This cover closes a 41 x 20 mm servo and hangs it in a car's tray by four holes of 4.5 mm on 49.5 x 10 mm; 10,000 a year. From the case's centre at the tray's top face, it bears on a deck at z -2, where 1.6 mm screws at (±7.5, ±18) rise to z 2.6, and squeezes a 0.7 mm seal lying at z -3.6 round the deck's 18.3 x 39.3 mm edge. At (0, 10.7) it holds a 10 x 2.5 mm bearing from z 5.6, loaded with 146 N, seals a 1.2 mm ring in a 5.1 mm shaft groove at z 8.8, and stops a 2 mm pin (radius 6.1, z 3.4 to 5.4, 193 N) 95 degrees either side of +y; it also holds 2.8 mm bushes at (-3.14, -13.72) and (1.71, -7.23), z 6.6 to 8.1, and (0, 0.5), z 5.3 to 8.3, clear of a 12.5 mm wheel round the second at z 5.5 to 6.5. A badge of 14.5 x 15 x 0.2 mm is stuck flush into its top at (0, -6.4).

So many seats in one piece call for a moulding, and PA6-GF30 is stiff enough for the lugs, which are 2.3 mm thick. The mould parts under them.

A moulded bore is not round enough for a bearing, so eight small ribs stand in the seat. They measure 9.94 mm across and crush to fit, with 10.04 between them. Above it a 7.1 mm gland squeezes the shaft ring by a sixth. The rim stops 0.55 mm above the seal's face and squeezes the 0.7 mm cord by a fifth.

The two stop shoulders are hollowed 0.3 mm deep to the pin's shape. That spreads 193 N over about 2.2 mm², or 87 MPa, enough for rare contact but not for a working stop.

The bush at (0, 0.5) passes the wheel by only 0.26 mm, so its boss is cut away on that side and backs it from the other. The screws form their own threads in 1.35 mm holes.

The part in build123d (millimetres):

```python
"""Top cover. z = 0 is the underside of the servo's case; the tray's top face, the brief's datum, is at LUG_Z."""

from math import acos, atan2, cos, degrees, dist, radians, sin, tan
from typing import NamedTuple
from build123d import *

CASE_W, CASE_L, CASE_R = 20, 41, 1.5
CASE_H = 26.4
SKIRT = 0.8  # wall round the deck
MOUTH = 0.3  # lead-in of the rim, seats and sockets
DRAFT, BORE_DRAFT = 1, 0.5
INSIDE_R = 0.3  # where the walls meet the ceilings
SCREW_X, SCREW_Y = 7.5, 18
CORNERS = [(sx * SCREW_X, sy * SCREW_Y) for sx in (1, -1) for sy in (1, -1)]
DECK_R = 1.4
PAD_TOP = 15.1
COVER_Z = 14.05  # its rim squeezes the case seal by a fifth
SHOULDER_Z, SHOULDER_R = 24.8, 0.3
CROWN_W, CROWN_Y, CROWN_R = 18.4, -19.7, 0.4
STEP_Y, STEP_Z = -16.9, 25.7
RING_D, RING_TOP_D, RING_Z, RING_STEP = 12.1, 10.1, 27.2, 0.3
LUG_L, LUG_Z, LUG_T, LUG_EDGE = 54.5, 17.1, 2.3, 0.15
LUG_STEP = 0.06  # the wall stands back above the lugs
LUG_PITCH, LUG_HOLE, LUG_SLOT = (10, 49.5), 4.5, 2.6
BADGE_W, BADGE_L, BADGE_R, BADGE_Y, BADGE_T, BADGE_PLAY = 14.5, 15, 1.5, -6.4, 0.2, 0.2
CEILING_Z, VAULT_Z, VAULT_W, VAULT_Y = 23.9, 25.2, 16.4, -16.2
COVER_BOSS_R, COVER_PILOT, COVER_PILOT_Z = 1.6, 1.35, 22.8  # the pilot is 0.84 to 0.8 of the screw where it grips
PILOT_MOUTH, PILOT_LEAD = 1.7, 0.7  # lead-in, one pitch deep
SEAT_D, SEAT_RIBS, SEAT_RIB_R = 11.8, 8, 0.5  # crush ribs centre the upper bearing
SEAT_CLEAR, SEAT_PRESS = 0.04, 0.06  # between the ribs, and over them
GLAND_D, GLAND_Z, GLAND_LEAD, SHAFT_HOLE = 7.1, 26.6, 30, 6.2  # squeezes the shaft ring by a sixth
STOP_X, STOP_W, STOP_Z, CRADLE = 5.25, 3.4, 20.8, 0.3  # each stop cradles the pin
BUSH_D, BUSH_BOSS_D, BUSH_PRESS = 2.8, 4.6, 0.03  # knurled
SHORT_BUSH, LONG_BUSH = 1.5, 3
CHEEK_Z, CHEEK_Y = 22.6, -0.6  # half boss that backs the long bush beside wheel A


class Gear(NamedTuple):
    module: float
    teeth: int
    shift: float
    tip: float
    backlash: float  # off its teeth
    pressure: float = 20


FAST_LASH, MIDDLE_LASH, LAST_LASH = 0.025, 0.025, 0.03
MOTOR_PINION = Gear(0.3, 8, 0.45, 3.2, FAST_LASH)
WHEEL_1 = Gear(0.3, 21, -0.45, 6.62, FAST_LASH)
PINION_1, WHEEL_A = Gear(0.3, 14, 0.15, 4.85, FAST_LASH), Gear(0.3, 40, -0.15, 12.5, FAST_LASH)
PINION_A, WHEEL_B = Gear(0.3, 11, 0.4, 4.05, MIDDLE_LASH), Gear(0.3, 41, 0, 12.9, MIDDLE_LASH)
PINION_B, OUTPUT = Gear(0.4, 9, 0.45, 4.6, LAST_LASH), Gear(0.4, 42, -0.45, 17.2, LAST_LASH)


def inv(angle):
    return tan(angle) - angle


def centres(a, b):
    """Working centre distance of two shifted spur gears."""
    alpha, teeth = radians(a.pressure), a.teeth + b.teeth
    goal, working = inv(alpha) + 2 * tan(alpha) * (a.shift + b.shift) / teeth, alpha
    for _ in range(8):
        working -= (inv(working) - goal) / tan(working) ** 2
    return a.module * teeth / 2 * cos(alpha) / cos(working)


def polar(origin, radius, angle):
    return (origin[0] + radius * cos(radians(angle)), origin[1] + radius * sin(radians(angle)))


def bearing_to(a, b):
    return degrees(atan2(b[1] - a[1], b[0] - a[0]))


AXIS_Y = 10.7
FOLD = 12.5  # shaft A stands off the centre line by this angle, seen from shaft B
AT_OUT, AT_MOTOR = (0, AXIS_Y), (0, -AXIS_Y)
AT_B = polar(AT_OUT, centres(OUTPUT, PINION_B), 270)
AT_A = polar(AT_B, centres(WHEEL_B, PINION_A), 270 + FOLD)
_a, _b, _c = centres(WHEEL_A, PINION_1), dist(AT_A, AT_MOTOR), centres(WHEEL_1, MOTOR_PINION)
AT_1 = polar(AT_A, _a, bearing_to(AT_A, AT_MOTOR) - degrees(acos((_a**2 + _b**2 - _c**2) / (2 * _a * _b))))
TRAVEL = 90  # the controller's limit to each side of neutral; pulses of 800 to 2200 microseconds use 62.5
OVERTRAVEL = 5  # from there to each stop
TOP_FLOAT = 0.1
OUTPUT_FLOAT = 0.1
WHEEL_A_Z = 22.6
WHEEL_A_T = 1
WHEEL_B_Z = 20.8
WHEEL_B_T = 1.5
TRAIN_TOP = WHEEL_A_Z + WHEEL_A_T
SHORT_BUSH_Z, LONG_BUSH_Z = TRAIN_TOP + TOP_FLOAT, WHEEL_B_Z + WHEEL_B_T + TOP_FLOAT
UPPER_BEARING_Z = 22.7
RELIEF_D = 8.8
STOP_PIN_D = 2
STOP_PIN_R = 6.1
BEARING_D = 10
BEARING_W = 2.5


def level(z):
    return Plane.XY.offset(z)


def disc(at, d, z):
    with BuildSketch(level(z), mode=Mode.PRIVATE) as section:
        with Locations(at):
            Circle(d / 2)
    return section.sketch


def funnel(at, d, z, way, lead=MOUTH, angle=45):
    """Lead-in of a bore that runs from z upward (way 1) or downward (way -1)."""
    with BuildPart(mode=Mode.PRIVATE) as cone:
        with Locations(Plane((*at, z), z_dir=(0, 0, way))):
            Cone(d / 2 + lead, d / 2 - 0.05, (lead + 0.05) / tan(radians(angle)), align=(Align.CENTER, Align.CENTER, Align.MIN))
    return cone.part


def panel(x0, x1, y0, y1, z, r=0):
    with BuildSketch(level(z), mode=Mode.PRIVATE) as section:
        with Locations(((x0 + x1) / 2, (y0 + y1) / 2)):
            RectangleRounded(abs(x1 - x0), abs(y1 - y0), r) if r else Rectangle(abs(x1 - x0), abs(y1 - y0))
    return section.sketch


def outline(z, inset=0, r=CASE_R):
    return panel(inset - CASE_W / 2, CASE_W / 2 - inset, inset - CASE_L / 2, CASE_L / 2 - inset, z, r)


def corner_patch(corner, r, z):
    """From a radius round a case screw out past the corner of the case."""
    x, y = corner
    sx, sy = x / SCREW_X, y / SCREW_Y
    return panel(x - sx * r, x + sx * 8, y - sy * r, y + sy * 8, z, r)


def crown(width, y0, z):
    """Raised deck of the top cover: round about the output, square at the motor end."""
    with BuildSketch(level(z), mode=Mode.PRIVATE) as section:
        with BuildLine():
            Polyline((-width / 2, AXIS_Y), (-width / 2, y0), (width / 2, y0), (width / 2, AXIS_Y))
            ThreePointArc((width / 2, AXIS_Y), (0, AXIS_Y + width / 2), (-width / 2, AXIS_Y))
        make_face()
        fillet(section.vertices().group_by(Axis.Y)[0], 1)
    return section.sketch


sockets = [(AT_1, CEILING_Z, SHORT_BUSH_Z + SHORT_BUSH), (AT_A, CEILING_Z, SHORT_BUSH_Z + SHORT_BUSH), (AT_B, CHEEK_Z, LONG_BUSH_Z + LONG_BUSH)]
seat_top = UPPER_BEARING_Z + BEARING_W + OUTPUT_FLOAT
with BuildPart() as raised:
    extrude(crown(CROWN_W, CROWN_Y, SHOULDER_Z), CASE_H - SHOULDER_Z, taper=DRAFT)
    fillet(raised.edges().group_by(Axis.Z)[-1], CROWN_R)
    extrude(panel(-CASE_W, CASE_W, -CASE_L, STEP_Y, STEP_Z), CASE_H, mode=Mode.SUBTRACT)
    with BuildSketch(level(CASE_H)):
        with Locations((0, BADGE_Y)):
            RectangleRounded(BADGE_W + BADGE_PLAY, BADGE_L + BADGE_PLAY, BADGE_R)
    extrude(amount=-BADGE_T, mode=Mode.SUBTRACT)
    with Locations((*AT_OUT, CASE_H)):
        Cylinder(RING_D / 2, RING_STEP, align=(Align.CENTER, Align.CENTER, Align.MIN))
    with Locations((*AT_OUT, CASE_H + RING_STEP)):
        Cone(RING_D / 2 - RING_STEP, RING_TOP_D / 2, RING_Z - CASE_H - RING_STEP, align=(Align.CENTER, Align.CENTER, Align.MIN))
with BuildPart() as lugs:
    extrude(panel(-CASE_W / 2, CASE_W / 2, -LUG_L / 2, LUG_L / 2, LUG_Z, CASE_R), LUG_T, taper=BORE_DRAFT)
    chamfer(lugs.edges().group_by(Axis.Z)[-1], LUG_EDGE)
    with BuildSketch(level(LUG_Z)):
        with GridLocations(*LUG_PITCH, 2, 2):
            Circle(LUG_HOLE / 2)
        with GridLocations(LUG_PITCH[0], LUG_L, 2, 2):
            Rectangle(LUG_SLOT, LUG_L - LUG_PITCH[1])
    extrude(amount=LUG_T, mode=Mode.SUBTRACT)
with BuildPart() as room:
    extrude(outline(COVER_Z, SKIRT, DECK_R - 0.2), CEILING_Z - COVER_Z, taper=BORE_DRAFT)
    fillet(room.edges().group_by(Axis.Z)[-1], INSIDE_R)
    extrude(outline(COVER_Z, SKIRT - MOUTH, DECK_R - 0.2 + MOUTH), MOUTH + 0.1, taper=45)
    extrude(crown(VAULT_W, VAULT_Y, CEILING_Z), VAULT_Z - CEILING_Z, taper=DRAFT)
    fillet(room.edges().group_by(Axis.Z)[-1], INSIDE_R)
    for corner in CORNERS:  # screw bosses, which bear on the deck's pads
        extrude(corner_patch(corner, COVER_BOSS_R, PAD_TOP), VAULT_Z - PAD_TOP, taper=-BORE_DRAFT, mode=Mode.SUBTRACT)
    extrude(disc(AT_OUT, SEAT_D, UPPER_BEARING_Z), BEARING_W, taper=-DRAFT, mode=Mode.SUBTRACT)
    for side in (1, -1):  # shoulders that the stop pin meets
        seat = polar(AT_OUT, STOP_PIN_R, 90 - side * (TRAVEL + OVERTRAVEL))
        y = seat[1] - STOP_PIN_D / 2 + CRADLE
        extrude(panel(side * STOP_X, side * CASE_W / 2, y - STOP_W, y, STOP_Z), VAULT_Z - STOP_Z, taper=-BORE_DRAFT, mode=Mode.SUBTRACT)
        extrude(disc(seat, STOP_PIN_D, UPPER_BEARING_Z), STOP_Z - UPPER_BEARING_Z, taper=-BORE_DRAFT)
    for at, _, _ in sockets:
        extrude(disc(at, BUSH_BOSS_D, CEILING_Z), VAULT_Z - CEILING_Z, taper=-DRAFT, mode=Mode.SUBTRACT)
    with BuildSketch(level(CHEEK_Z)):
        add(disc(AT_B, BUSH_BOSS_D, 0))
        add(panel(-CASE_W, CASE_W, -CASE_L, AT_B[1] + CHEEK_Y, 0), mode=Mode.SUBTRACT)
    extrude(amount=CEILING_Z - CHEEK_Z, mode=Mode.SUBTRACT)
with BuildPart() as cover:
    extrude(outline(LUG_Z, LUG_STEP, CASE_R - LUG_STEP), SHOULDER_Z - LUG_Z, taper=BORE_DRAFT)
    fillet(cover.edges().group_by(Axis.Z)[-1], SHOULDER_R)
    extrude(outline(LUG_Z), LUG_T, taper=BORE_DRAFT)
    extrude(outline(LUG_Z), COVER_Z - LUG_Z, taper=BORE_DRAFT)
    add([lugs.part, raised.part])
    add(room.part, mode=Mode.SUBTRACT)
    for at, mouth, floor in sockets:
        extrude(disc(at, BUSH_D - BUSH_PRESS, floor), CHEEK_Z - floor, mode=Mode.SUBTRACT)
        add(funnel(at, BUSH_D - BUSH_PRESS, mouth, 1), mode=Mode.SUBTRACT)
    for corner in CORNERS:
        extrude(disc(corner, COVER_PILOT, PAD_TOP), COVER_PILOT_Z - PAD_TOP, taper=BORE_DRAFT, mode=Mode.SUBTRACT)
        lead = (PILOT_MOUTH - COVER_PILOT) / 2
        add(funnel(corner, COVER_PILOT, PAD_TOP, 1, lead, degrees(atan2(lead, PILOT_LEAD))), mode=Mode.SUBTRACT)
    # Bearing seat with its crush ribs
    with BuildSketch(level(UPPER_BEARING_Z)):
        with Locations(AT_OUT):
            Circle((BEARING_D + SEAT_CLEAR) / 2)
            with PolarLocations((BEARING_D - SEAT_PRESS) / 2 + SEAT_RIB_R, SEAT_RIBS, 180 / SEAT_RIBS):
                Circle(SEAT_RIB_R, mode=Mode.SUBTRACT)
    extrude(amount=seat_top - UPPER_BEARING_Z, mode=Mode.SUBTRACT)
    add(funnel(AT_OUT, BEARING_D - SEAT_PRESS, UPPER_BEARING_Z, 1, MOUTH + (SEAT_CLEAR + SEAT_PRESS) / 2, GLAND_LEAD), mode=Mode.SUBTRACT)
    # Relief over the inner ring, gland of the shaft ring, shaft hole
    for d, z in ((RELIEF_D, seat_top + 0.1), (GLAND_D, GLAND_Z), (SHAFT_HOLE, RING_Z)):
        extrude(disc(AT_OUT, d, UPPER_BEARING_Z), z - UPPER_BEARING_Z, mode=Mode.SUBTRACT)
    add(funnel(AT_OUT, GLAND_D, seat_top + 0.1, 1, MOUTH, GLAND_LEAD), mode=Mode.SUBTRACT)

result = cover.part
```
